A robot's wrist bracket hangs on the tip of the forearm by a pin that is fixed in the bracket's right ear. The left ear needs a piece that supports the pin's free end and preloads the pivot's two tapered bearings, without squeezing the ears together. Take the left ear's outer face as zero and measure inward. The ear is 12 mm thick with a 30 mm bore. The pin is 25 mm thick, ends at 6 mm and has an M8 thread in its end. The left bearing's inner ring, 25 mm bore, has its outer face at 21 mm, and a seal for a 30 mm shaft runs from 14 to 21 mm. The right bearing's inner ring rests on a shoulder of the pin, and a spacer between the two inner rings, ground to measure at assembly, sets the preload. Across the pin the joint carries about 5 kN. Dust and damp cloths reach it. Make 100 a year.

The piece must slide, so it is a bush that fits the ear's 30 mm bore outside and the 25 mm pin inside. An M8 screw through its closed end draws it along the pin until its inner end presses on the bearing. The force runs from the screw through the bush, the two inner rings and their spacer to the pin's shoulder, and the ear feels none of it. The screw is tightened fully, since the spacer and not the screw's torque sets the preload.

Two gaps keep it so. The bush's floor lies at 4 mm, 2 mm short of the pin's end, and its 50 mm flange stands 0.5 mm off the ear. The flange covers the mouth of the bore.

The outside runs on at 30 mm past the ear and is the seal's track too. In the ear 5 kN presses on 30 x 12 mm, about 14 MPa.

It is turned from 42CrMo4 bar. Outside and bore are cut in one chucking, since any offset between them would tilt the pin. The closed end is 9 mm thick under the screw's head.

CAD program (build123d, mm):

```python
"""Wrist bush."""

from functools import cache
from build123d import *

LEAD_IN = 0.5
TIP_HALF = 30
WRIST_BEARING, WRIST_SEAL = (25, 47, 15), (30, 47, 7)  # 32005
WRIST_FACE = 44
WRIST_FLANGE = (25, 5)


def outline(*corners):
    """A polygon; a third number rounds that corner."""
    area = sum(a[0] * b[1] - b[0] * a[1] for a, b in zip(corners, corners[1:] + corners[:1]))
    with BuildSketch(mode=Mode.PRIVATE) as sketch:
        Polygon(*[c[:2] for c in (corners if area > 0 else corners[::-1])], align=None)
        for x, y, radius in (c for c in corners if len(c) == 3):
            fillet(sketch.vertices().sort_by_distance((x, y, 0))[0], radius)
    return sketch.sketch


def turned(*profile):
    """A body of revolution about Z, from its half section (radius, height)."""
    with BuildPart(mode=Mode.PRIVATE) as body:
        revolve(Plane.XZ * outline(*profile), Axis.Z)
    return body.part


WRIST_CONE = TIP_HALF - WRIST_SEAL[2]


@cache
def make_wrist_bush():
    r, bore, (flange_r, flange), top = (WRIST_SEAL[0] - 0.02) / 2, WRIST_BEARING[0] / 2, WRIST_FLANGE, WRIST_FACE - WRIST_CONE
    with BuildPart() as bush:
        add(turned((4.5, -flange), (flange_r - LEAD_IN, -flange), (flange_r, LEAD_IN - flange), (flange_r, -0.5), (r, -0.5), (r, top - 1), (r - LEAD_IN, top),
                   (bore + LEAD_IN, top), (bore, top - LEAD_IN), (bore, 4), (4.5, 4)))
    return bush.part


result = make_wrist_bush()
```
